When a small robot's upper arm tips too far forward, its neck must land on something soft before metal meets metal. We need that buffer, 800 a year, two to an arm.

- It sits over a straight edge where a level floor meets a front face falling away at 53°. The edge is the datum.
- The two places start 2 mm either side of the arm's centre plane; the neck is 94 mm wide. The edge is straight, and the front face flat, to 24 mm either side of that plane.
- At first touch the neck's hollow is an arc centred 18.5 mm behind and 58.7 mm below the edge. Its radius is 69.1 mm at the inner end of each place and grows by 0.02 mm for each mm outward.
- The arm turns about an axis 9 mm behind and 78 mm above the edge, with up to 157 N m. Its drum, 67.9 mm in radius about that axis, turns over the floor.
- A last metal stop comes in 6° later.
- Dry, indoors. The drive is slowed before contact.

The hollow is nearly the same all along the block, so one outline will do, and I can have it cut by a plain water jet from 20 mm urethane sheet of 90 Shore A without a mould. A laser must not be used: it would char so thick a sheet and give off toxic fumes. The crown has the 69.1 mm radius of the inner end. Over 20 mm the hollow opens by only 0.4 mm, which the rubber takes up.

The underside follows both floor and slope, with a 0.3 mm radius in the corner between them. That hooks it in place, and glue holds it.

The push acts about 43.5 mm from the axis: 157 / 0.0435 = 3.6 kN. Two crowns of 18 × 20 mm share it at 5 MPa. Over the edge the block is 7.6 mm thick, square to its crown, and 6° more travel squeezes it there by about 4.2 mm, so 3.4 mm of rubber is still left when the metal stop takes over. The outer corners are rounded to 2 mm. The arm's drum passes 2.4 mm above the rear one.

The model, in CadQuery:

```python
"""J2 front buffer."""

import math
import cadquery as cq

SHOULDER_HEIGHT = 350
SHOULDER_OFFSET = 50
TRAVEL = {"J2": (-90, 140)}
DRAFT = 1.1  # degrees, on the neck's flanks
SLOPE = math.tan(math.radians(DRAFT))
DRUM_R = 67
NECK = 48  # half width of the upper arm's drum
FORK_FLOOR = 272
SCOOP_EDGE = (59, FORK_FLOOR)
SCOOP_SLOPE = 53
BARREL = (-24, 120, 51)
NECK_HOLLOW = 70
NECK_STOPS = (TRAVEL["J2"][0] - 1.2, TRAVEL["J2"][1] + 1)
FRONT_BUFFER = 20
FRONT_BUFFER_Y = 2


def chain(circles):
    """A closed outline that runs anticlockwise round the circles (u, v, radius) and along their tangents."""
    headings = []
    for (u0, v0, r0), (u1, v1, r1) in zip(circles, circles[1:] + circles[:1]):
        sine = (r1 - r0) / math.hypot(u1 - u0, v1 - v0)
        headings.append(math.atan2(v1 - v0, u1 - u0) - math.asin(sine if abs(sine) < 1 - 1e-9 else round(sine)))

    def on(c, a):
        return (c[0] + c[2] * math.sin(a), c[1] - c[2] * math.cos(a))

    wire = cq.Workplane("XY").moveTo(*on(circles[0], headings[-1]))
    for k, circle in enumerate(circles):
        come, go = headings[k - 1], headings[k]
        turn = (go - come) % math.tau if circle[2] > 0 else -((come - go) % math.tau)
        start, end = on(circle, go), on(circles[(k + 1) % len(circles)], go)
        wire = wire.threePointArc(on(circle, come + turn / 2), start)
        if math.dist(start, end) > 1e-4:
            wire = wire.lineTo(*end)
    return wire.close()


def bridge(a, b, radius):
    """The arc that leads without a kink from circle a to circle b."""
    span, to_a, to_b = math.dist(a[:2], b[:2]), abs(radius - a[2]), abs(radius - b[2])
    turn = math.atan2(b[1] - a[1], b[0] - a[0]) + math.copysign(math.acos((span**2 + to_a**2 - to_b**2) / (2 * span * to_a)), radius)
    return (a[0] + to_a * math.cos(turn), a[1] + to_a * math.sin(turn), radius)


def polar(radius, turn, centre=(0, 0)):
    a = math.radians(turn)
    return (centre[0] + radius * math.cos(a), centre[1] + radius * math.sin(a))


def shifted(items, by):
    return [(item[0] + by[0], item[1] + by[1], *item[2:]) for item in items]


NECK_DRUM = (0, 0, DRUM_R)
NECK_TOP = (BARREL[0], BARREL[1] - 8, BARREL[2] - 3)
NECK_SIDE = [NECK_DRUM, bridge(NECK_DRUM, NECK_TOP, -NECK_HOLLOW), NECK_TOP]
J2_AT = (SHOULDER_OFFSET, SHOULDER_HEIGHT)


def front_buffer():
    """It lies over the edge between the floor and the front face, which is the origin, and its crown fits the hollow of the neck."""
    x, z, _ = NECK_SIDE[1]
    centre = polar(math.hypot(x, z), math.degrees(math.atan2(z, x)) - NECK_STOPS[1], J2_AT)
    crown_r, corner_r, (edge, floor) = NECK_HOLLOW - (NECK - FRONT_BUFFER_Y) * SLOPE, 2, SCOOP_EDGE
    toe = polar(corner_r, 90 - SCOOP_SLOPE, polar(11, -SCOOP_SLOPE, SCOOP_EDGE))
    front, rear = [(*polar(crown_r - corner_r, turn, centre), corner_r) for turn in (60, 75)]
    return shifted(
        [
            (edge - 6, floor + corner_r, corner_r),
            (edge - 0.3 * math.tan(math.radians(SCOOP_SLOPE / 2)), floor - 0.3, -0.3),
            (*toe, corner_r),
            front,
            (*centre, crown_r),
            rear,
        ],
        (-edge, -floor),
    )


result = chain(front_buffer()).extrude(FRONT_BUFFER)
```
